Wheel bearing and gear motor sit side by side on a swing arm's mounting plate and need a surround against spray and mud, 300 a year. Taking the axle's axis as datum, the bearing housing is 76 mm across, with leads looping round it out to 60 mm, and the motor is 80 mm across and centred 80 mm behind. The surround runs from a flange 2.7 mm off the plate to a dished end whose rim is 92.5 mm off it, and an M20 panel socket with a 24 mm seal enters at the rear, 75.5 mm off the plate. A leg's foot of 40 mm radius is centred 180 mm behind the axle, and a spring passes 85 mm from it.

Nothing presses on this wall except splashes and stray stones, so 1.2 mm DC01 is enough, and it rolls easily. It is a laser-cut strip, 89.8 mm high to fill the space between flange and end, rolled to an oblong and closed by one butt weld.

Round the axle the radius is 72 mm, which gives the looping leads room and stays clear of the spring. Toward the motor the shape narrows, to 119 mm at the motor's axis. That leaves over 17 mm beside the motor for its leads. Its plug is 22 mm across and sits diagonally between motor and axle, centred 42 mm behind the axle and 38 mm to one side, where it clears the wall by 15 mm.

The rear is flat for 30 mm, because a panel seal can't close on a curve. This flat lies 134 mm behind the axle, 6 mm short of the leg's foot. The 20.2 mm socket hole is cut in the flat strip, 17 mm from the edge at the dished end, before rolling.

The model, in build123d:

```python
"""Pod wall. The origin is on the axis of the leg's foot, 180 mm behind the axle, level with the edge at the dished end; x points to the axle, z to the plate."""

import math
from build123d import *

ARM_L = 180
PLATE_Y = 263.5
POD_SKIN = 1.2
POD_R = 72
POD_Y = 164
POD_TAIL_U, POD_TAIL_R, POD_TAIL_FLAT = 46, 42, 30
POD_END_H = 7
POD_OUTLINE = [(ARM_L, 0, POD_R), *[(POD_TAIL_U + POD_TAIL_R, s * POD_TAIL_FLAT / 2, POD_TAIL_R) for s in (1, -1)]]
POD_FLANGE_T = 2.7
POD_FLANGE_Y = PLATE_Y - POD_FLANGE_T
POD_WALL_H = POD_FLANGE_Y - POD_Y - POD_END_H
SOCKET_Y, GLAND_HOLE = 188, 20.2


def polar(r, angle, centre=(0, 0)):
    return (centre[0] + r * math.cos(math.radians(angle)), centre[1] + r * math.sin(math.radians(angle)))


def tangents(circles, grow=0):
    """The straight runs of an outline, each from one circle to the next."""
    runs = []
    for (xa, ya, ra), (xb, yb, rb) in zip(circles, circles[1:] + circles[:1]):
        normal = math.degrees(math.atan2(yb - ya, xb - xa) - math.acos((ra - rb) / math.hypot(xb - xa, yb - ya)))
        runs.append((polar(ra + grow, normal, (xa, ya)), polar(rb + grow, normal, (xb, yb)), normal))
    return runs


def outline(circles, grow=0):
    """The face inside an outline, grown all round."""
    runs = tangents(circles, grow)
    with BuildSketch() as sketch:
        with BuildLine():
            for before, run in zip(runs[-1:] + runs, runs):
                TangentArc(before[1], run[0], tangent=polar(1, before[2] + 90))
                Line(run[0], run[1])
        make_face()
    return sketch.sketch


def wall(circles, t, height):
    """Strip on edge, rolled round an outline and closed by a butt weld."""
    with BuildPart() as strip:
        with BuildSketch():
            add(outline(circles))
            add(outline(circles, -t), mode=Mode.SUBTRACT)
        extrude(amount=height)
    return strip.part


with BuildPart() as pod:
    add(wall(POD_OUTLINE, POD_SKIN, POD_WALL_H))
    with Locations((POD_TAIL_U, 0, SOCKET_Y - POD_Y - POD_END_H)):
        Cylinder(GLAND_HOLE / 2, 4 * POD_SKIN, rotation=(0, 90, 0), mode=Mode.SUBTRACT)  # M20 socket

result = pod.part
```
